- Upright pivot of a tonearm: it swings in a fixed tower and carries the arm's tilting housing.
- Datum: swing axis, chassis top.
- Tower: bore narrowing from 9.4 to 9 mm between z 13 and −6, 13 mm across at its top.
- Swing: 47 degrees inward from rest and 2 outward, ended by a fixed lug 4.5 mm across and 4.5 mm high, 15 mm from the axis, square to the resting arm on its outer side.
- Housing: 16 mm wide inside, on a 2 mm cross pin at z 25; its tail dips behind.
- Balance spring: 3.2 mm inside, standing 12 mm ahead of the axis from z 16, pushing with 0.67 N.
- Below the tower, from z −6.3 to −12, a switch cam must turn with it without play. Its D-shaped bore is 7 mm across at the top (flat 2.6 mm from the axis) and narrows downward by 0.6 degrees a side. It is held by a washer and 2.9 mm screw.
- Three 0.5 mm wires pass down beside the axis.
- Friction must be low. 200,000 a year.

It turns in plastic under a very light side force, so I mould it in acetal, which slides well with a little grease. The journal narrows with the tower's bore, from 9.1 to 8.7 mm, which leaves 0.3 mm of play over 19 mm of length.

A 32 mm shelf rests on the tower's top. Its 2 mm skirt hangs down round the tower to 1 mm above the chassis. A curved notch in the skirt runs over the lug, and its two ends stop the swing, so no extra stop piece is needed.

Two fork cheeks, 15.6 mm over their outsides at the root, rise into the housing and hold the cross pin in 2.2 mm holes. A 2.8 mm spigot centres the balance spring.

The lower end is a 7 mm stub with a flat, drafted so that the cam wedges on without play. A core from above keeps the journal from being a thick lump, and a 4 mm hole passes the wires.

The model, in CadQuery:

```python
"""Arm post. A shelf with a fork, on a greased journal. The ends of a notch in its skirt meet the chassis' lug.
The origin is where the swing axis crosses the cross pin, 25 above the chassis' top; the resting arm points to -x."""

from math import cos, radians, sin, tan
import cadquery as cq

PIVOT_D = 2
PLAY = 0.2
PLASTIC = 2
DRAFT = 1
LEAST_DRAFT = 0.6
PILOT = 2.3
MOULDED_PLAY = 0.3
SKIRT = 6
ARM_Z = 25
SWING = 47
LEAD_HOLE = 4
TOWER_H, POST_D, STUB_D, STUB_FLAT, POST_CORE, SHELF_D, SHELF_DROP = 13, 9, 7, 2.6, 26, 32, 9
LUG_R, LUG_WAY, LUG_D, LUG_H, LEAD_R, LEAD_WAY = 15, 270, 4.5, 4.5, 10.5, 220
BALANCE_X = -12
TRIP_Z = -12
POST_SHOULDER = -SKIRT - MOULDED_PLAY


def boss(d, root, tip, draft=DRAFT, place=(0, 0)):
    """Drafted round boss or core, d across at the tip."""
    height = abs(tip - root)
    way = cq.Vector(0, 0, 1 if tip > root else -1)
    cone = cq.Solid.makeCone(d / 2 + height * tan(radians(draft)), d / 2, height, cq.Vector(*place, root), way)
    return cq.Workplane(obj=cone)


def bore(d, low, high, place=(0, 0)):
    return cq.Workplane("XY", origin=(*place, low)).circle(d / 2).extrude(high - low)


def polar(radius, angle):
    return radius * cos(radians(angle)), radius * sin(radians(angle))


seat, hem, shoulder, end = TOWER_H - ARM_Z, 1 - ARM_Z, POST_SHOULDER - ARM_Z, TRIP_Z + MOULDED_PLAY - ARM_Z

shelf = boss(SHELF_D, -SHELF_DROP, hem, LEAST_DRAFT).cut(
    boss(SHELF_D - 2 * PLASTIC, hem, seat, LEAST_DRAFT)
)

# notch in the skirt, round at its ends
first, last = LUG_WAY - 2, LUG_WAY + SWING
notch_low = (LUG_D + 0.15) / 2
notch_top = notch_low - LUG_H * tan(radians(DRAFT))
notch = (
    cq.Workplane("XZ")
    .polyline([
        (LUG_R - notch_low, hem),
        (LUG_R + notch_low, hem),
        (LUG_R + notch_top, hem + LUG_H),
        (LUG_R - notch_top, hem + LUG_H),
    ])
    .close()
    .revolve(last - first, (0, 0), (0, 1))
    .rotate((0, 0, 0), (0, 0, 1), first)
)
shelf = shelf.cut(notch)
for angle in (first, last):
    shelf = shelf.cut(boss(2 * notch_top, hem, hem + LUG_H, place=polar(LUG_R, angle)))

# fork for the cross pin
fork = (
    cq.Workplane("XY", origin=(0, 0, -SHELF_DROP))
    .rarray(1, 12.8, 1, 2)
    .rect(8, 2.8)
    .extrude(SHELF_DROP + 3, taper=DRAFT)
)

# flatted stub
stub_draw = (shoulder - end) * tan(radians(LEAST_DRAFT))
stub = boss(STUB_D - 2 * stub_draw, shoulder, end, LEAST_DRAFT).intersect(
    cq.Workplane("XZ")
    .polyline([
        (-STUB_D, shoulder),
        (STUB_FLAT, shoulder),
        (STUB_FLAT - stub_draw, end),
        (-STUB_D, end),
    ])
    .close()
    .extrude(STUB_D, both=True)
)

cross_pin = cq.Workplane("XZ").circle((PIVOT_D + PLAY) / 2).extrude(10, both=True)

result = (
    shelf.union(fork)
    .union(boss(2.8, -SHELF_DROP, 2.5 - SHELF_DROP, place=(BALANCE_X, 0)))
    .union(boss(POST_D - MOULDED_PLAY, seat, shoulder, LEAST_DRAFT))
    .union(stub)
    .cut(boss(4.4, -SHELF_DROP, -POST_CORE, LEAST_DRAFT))
    .cut(bore(PILOT, end, -POST_CORE))
    .cut(bore(LEAD_HOLE, seat, -SHELF_DROP, polar(LEAD_R, LEAD_WAY)))
    .cut(cross_pin)
)
```
